Behind its cutter a granulator has a motor bay, open at the top and rear between two side covers 480 apart. Design the removable lid for both openings; 150 a year.

Datum: the bay's middle, the deck's top and the covers' rear face.
- Two cross rails have their tops 475 up. The front one runs from 342 to 317 ahead of the datum, with M8 threads 329.5 ahead, 100 to each side.
- Two lugs on the deck have M8 threads 12.5 up, 100 to each side. Their rear faces lie 1.5 ahead of the datum.
- The covers end 11 below the deck's top.
- A spring strut, 56 across and 210 right of the middle, passes through the top and rocks to within 170 of the datum. It stays in place when the lid comes off rearward.
- The mains cable, 18 across, also rises through the top, 226 right of the middle and 296 ahead of the datum. It stays in place too.
- The motor needs at least 250 cm² of air inlet, closed to fingers.
- Leave 210 of height inside the rear face, below the top, for sound foam.

Top and rear are one sheet of 2 mm DC01 with a single bend, so there is no seam to rattle or leak sound. At 476 wide it has 2 mm of play to each cover. The top lies on the rails, and the rear reaches down level with the covers' lower edge.

The strut decides the shape of the top. A closed hole would trap the lid, so the right-hand corner is cut away from the front edge back to 120 mm from the rear. The lid then slides off rearward past the strut and the mains cable. The cut starts 4 mm beside the spring.

Air enters through 50 slots of 70 x 8 in the rear face. Each has 5.5 cm², together 273 cm². At 8 mm they let in no more than a fingertip, for which ISO 13857 asks 20 mm to the nearest hazard, and nothing moves that close behind them. They stay in the lower part, so the foam has an unbroken band above them.

Four 9 mm holes take the M8 screws, two at the front of the top and two at the foot. All cuts are made by laser in the flat, and the edges are brushed because the lid is handled.

CAD program (build123d, mm):

```python
"""Hatch: the lid, drawn in its place in the machine.

The bay's middle is x = 0, the covers' rear face y = 920 and the deck's top z = 141.
x runs to the right as seen from the machine's front, y rearward and z up.
"""

from build123d import *

UP = (0, 0, 1)
RIGHT = (1, 0, 0)
BACK = (0, 1, 0)
SIDES = (-1, 1)
CUT = Mode.SUBTRACT
CLEAR = {4: 4.5, 5: 5.5, 6: 6.6, 8: 9, 10: 11, 12: 13.5, 16: 17.5}  # ISO 273 clearance holes


def at(x, y, z, way=UP):
    """A place on a face, its z axis pointing out of the work."""
    return Location(Plane((x, y, z), x_dir=Vector(BACK).cross(Vector(way)) if way[0] or way[2] else RIGHT, z_dir=way))


def outline(points):
    """A sketch through corners (u, v) or (u, v, radius)."""
    with BuildSketch(mode=Mode.PRIVATE) as sketch:
        Polygon(*[p[:2] for p in points], align=None)
        for u, v, radius in (p for p in points if len(p) == 3):
            fillet(sketch.vertices().sort_by_distance((u, v, 0))[0], radius)
    return sketch.sketch


def oblong(u0, u1, v0, v1, radius=0):
    return outline([(*p, radius) if radius else p for p in ((u0, v0), (u1, v0), (u1, v1), (u0, v1))])


def slots(centres, length, width, angle=0):
    with BuildSketch(mode=Mode.PRIVATE) as sketch:
        with Locations(*centres):
            SlotOverall(length, width, rotation=angle)
    return sketch.sketch


def folded(points, t, radius=None):
    """The section of bent sheet: the points run along one face, and the metal lies to their left."""
    radius = radius or t
    ways = [(Vector(b) - Vector(a)).normalized() for a, b in zip(points, points[1:])]
    near, far = [], []
    for point, a, b in zip(points, ways[:1] + ways, ways + ways[-1:]):
        other = Vector(point) + Vector(UP).cross(a + b) * (t / (1 + a.dot(b)))
        turn = a.cross(b).Z
        radii = ((), ()) if abs(turn) < 1e-6 else ((radius + t,), (radius,))[::1 if turn > 0 else -1]
        near.append((*point, *radii[0]))
        far.append((other.X, other.Y, *radii[1]))
    return outline(near + far[::-1])


def extrude_x(sketch, x0, x1, mode=Mode.ADD):
    """A sketch in (y, z), from x0 to x1."""
    extrude(Plane.YZ.offset(x0) * sketch, x1 - x0, dir=RIGHT, mode=mode)


def extrude_y(sketch, y0, y1, mode=Mode.ADD):
    """A sketch in (x, z), from y0 to y1."""
    extrude(Plane.XZ.offset(-y0) * sketch, y1 - y0, dir=BACK, mode=mode)


def extrude_z(sketch, z0, z1, mode=Mode.ADD):
    """A sketch in (x, y), from z0 to z1."""
    extrude(Plane.XY.offset(z0) * sketch, z1 - z0, dir=UP, mode=mode)


def drill(places, d, depth, pointed=False):
    with Locations(*places):
        Cylinder(d / 2, depth, align=(Align.CENTER, Align.CENTER, Align.MAX), mode=CUT)
        if pointed:
            with Locations((0, 0, -depth)):
                Cone(0, d / 2, 0.3 * d, align=(Align.CENTER, Align.CENTER, Align.MAX), mode=CUT)


HALF = 450
DEPTH = 920
SKIRT = 130
BAY = 240  # half width of the bay between the covers
SHEET = 2
EDGE_BREAK = 0.3  # chamfer that stands for the brushed edges
UNDER = 135
DECK_THICK = 6
DECK = UNDER + DECK_THICK
HATCH_Y = 578
HATCH_Z = 618
HATCH_HALF = BAY - 2
HATCH_SCREW_X = 100
RAIL = 25
HATCH_LUG = (30, 12, 25)
VENT, VENT_PITCH = (70, 8), (82, 20)
HATCH_FOLD = [(DEPTH + 0.5, SKIRT), (DEPTH + 0.5, HATCH_Z), (HATCH_Y, HATCH_Z)]
STRUT_X = 210
SPRING_D = 56
HATCH_LUGS = [Pos(side * HATCH_SCREW_X, HATCH_FOLD[0][0] - SHEET - HATCH_LUG[1], DECK) for side in SIDES]
HATCH_LUG_HOLE = at(0, HATCH_LUG[1] + SHEET, HATCH_LUG[2] / 2, BACK)
HATCH_SCREWS = [Pos(side * HATCH_SCREW_X, HATCH_Y + RAIL / 2, HATCH_Z) for side in SIDES] + [place * HATCH_LUG_HOLE for place in HATCH_LUGS]


def break_edges(part, size, thick=SHEET):
    """Chamfers the outline, windows and slots of sheet or plate on both faces; 0 leaves them as cut."""
    cut, skin = [], set()
    for face in part.faces():
        lengths = [round(edge.length, 3) for edge in face.edges()]
        if thick in lengths and face.area < thick * sum(lengths) / 2:
            cut += face.edges()
        else:
            skin.update(face.edges())
    if size:
        chamfer([edge for edge in cut if edge in skin and not edge.is_closed], size)


def vents(x, z, columns, rows):
    """Slots in a rear face, centred on x, from z upward"""
    centres = [(x + (k - (columns - 1) / 2) * VENT_PITCH[0], z + row * VENT_PITCH[1]) for k in range(columns) for row in range(rows)]
    extrude_y(slots(centres, *VENT), DEPTH - SHEET, DEPTH + 1, CUT)


edge_break = EDGE_BREAK

with BuildPart() as part:
    extrude_x(folded(HATCH_FOLD, SHEET), -HATCH_HALF, HATCH_HALF)
    extrude_z(oblong(STRUT_X - SPRING_D / 2 - 4, HALF, 0, 800, 10), HATCH_Z - SHEET, HATCH_Z, CUT)
    vents(0, 190, 5, 10)
    drill(HATCH_SCREWS, CLEAR[8], SHEET)
    break_edges(part, edge_break)

result = part.part
```
